O-rings of 1.5 mm cord, stacked in the 10.4 mm bore of an aluminium valve body, need a stop at the open end that also keeps the spool central. From the last ring's outer side, the bore stays straight for 2.5 mm and then widens to 11 mm for a piston, which comes as near as 3 mm; a drilling that vents the piston's room begins at 2.55 mm and must stay open. The spool's land, 7.7 mm across and of anodised aluminium, slides 5 mm through the stop, and air at 8 bar can push the stack against it with 31 N. It works greased, at -5 to 50 °C, and 160,000 are needed a year.

This stop has to hold the rings and guide the spool in 2.5 mm of bore. It is a plain ring, 2.5 mm long, which uses all of the straight bore. It ends 0.05 mm below the vent drilling and 0.5 mm from the piston; a longer one would begin to cover the vent.

The outside is 10.44 mm, so it is pressed into the 10.4 mm bore with 0.04 mm of interference. That holds it against the 31 N without a clip or thread. A 0.2 mm chamfer on the leading edge starts it straight.

The hole is made 7.8 mm, and pressing the bush in closes it by about 0.02 mm, which leaves the land about 0.04 mm of play a side. The rings are squeezed by 0.15 mm, so even with the spool fully to one side, about 0.11 mm remains on the other.

It is turned, drilled and reamed from C360 brass in one chucking, so hole and outside are concentric. Greased brass runs well against the anodised land.

CAD program (CadQuery, mm):

```python
"""Spool bush."""

import cadquery as cq

BORE = 10.4
GUIDE_BORE = 7.8
BUSH_L, BUSH_TIGHT, BUSH_CHAMFER = 2.5, 0.04, 0.2  # the bush is pressed in onto the last ring

result = (
    cq.Workplane("XY")
    .circle((BORE + BUSH_TIGHT) / 2)
    .extrude(BUSH_L)
    .faces("<Z")
    .edges()
    .chamfer(BUSH_CHAMFER)
    .cut(cq.Workplane("XY").circle(GUIDE_BORE / 2).extrude(BUSH_L))
)
```
